A gripper finger swings on this shaft, which turns with the finger's link. Positions are from the finger's mid plane, and both sides are alike. Two bearings of 4 mm bore sit in fixed plates, centred 11 mm out, with the outer faces of their inner rings at 13 mm. Two more, centred 5 mm out, carry a drum that turns freely on the shaft and loads it with up to 140 N in all. The link's two cheeks, centred 16 mm out, push back with 108 N of it. They grip the shaft outside the bearings in 3 mm holes that start in bosses 13.05 mm out, with mouths widened to 3.6 mm, and end 18 mm out, and a rope pulls one cheek with up to 27 N at 17 mm. In a knock from the side, the cheeks instead push with 226 N each, in opposite directions. All inner rings must slide on by hand, and the cheeks must not squeeze them. The yearly need is four.

The shaft steps down from a 4 mm journal to 3 mm ends. The journal is 26.1 mm long, so its shoulders stand 0.05 mm outside the inner rings, to hold the cheeks off them. The cheeks' holes are 3.6 mm wide at the mouth, so the journal's chamfers are only 0.1 mm: they leave shoulders 3.795 mm across, and a seat about 0.1 mm wide. Chamfers of 0.2 mm would leave 3.595 mm, which fits inside the mouths, and mouths just 0.05 mm deeper would then let the cheeks onto the rings. The whole shaft is 36 mm long and ends flush with the cheeks.

Drum and cheeks bend the journal with 54 N × 11 mm = 594 N mm, or 95 MPa, and the other loads add about 35 MPa. At a shoulder, cheek and rope give 54 N × 3 mm + 27 N × 3.95 mm = 269 N mm, or 101 MPa in the 3 mm end. Stainless 303 bears that. A side knock gives 256 MPa (226 N × 3 mm), above soft 303's yield of about 240 MPa, and would bend soft ends. The shaft is therefore made of cold-drawn 303 with a yield of at least 350 MPa, 1.37 times that stress, and the knock must still be tested.

The journal is ground 0.005 mm under the bearing bore, so the rings slide on without force through their balls. Journal and ends are ground in one setting to keep them in line. All edges are chamfered to lead in.

The part in CadQuery (millimetres):

```python
"""Base shaft, of cold-drawn 303. Its shoulders keep the link plates off the inner rings by the end play."""

import cadquery as cq

LEAD_IN = 0.3
SHAFT_PLAY, END_PLAY = 0.005, 0.05  # under the bore (g5), and from each outer bearing's inner ring to the shoulder beside it
BASE_BEARING = (4, 9, 4, 10.3, 1)
PIVOT_BEARING = (3, 7, 3, 8.1, 0.8)
PIN_D = PIVOT_BEARING[0]
JOURNAL_EDGE = 0.1  # leaves the shoulders wider than the 3.6 mouths of the link plates' holes
GAP = 8  # mid plane to the inner face of a base plate
PLATE_T = 4
PLATE_OUT = GAP + PLATE_T
LINK_IN, LINK_T = 14, 4  # mid plane to a plate, and its thickness
LINK_OUT = LINK_IN + LINK_T
BASE_BOSS_Z = PLATE_OUT + BASE_BEARING[4] + END_PLAY

journal = (
    cq.Workplane("XY")
    .cylinder(2 * BASE_BOSS_Z, (BASE_BEARING[0] - SHAFT_PLAY) / 2)
    .faces("<Z or >Z")
    .edges()
    .chamfer(JOURNAL_EDGE)
)
pin = (
    cq.Workplane("XY")
    .cylinder(2 * LINK_OUT, (PIN_D - SHAFT_PLAY) / 2)
    .faces("<Z or >Z")
    .edges()
    .chamfer(LEAD_IN)
)

result = journal.union(pin)
```
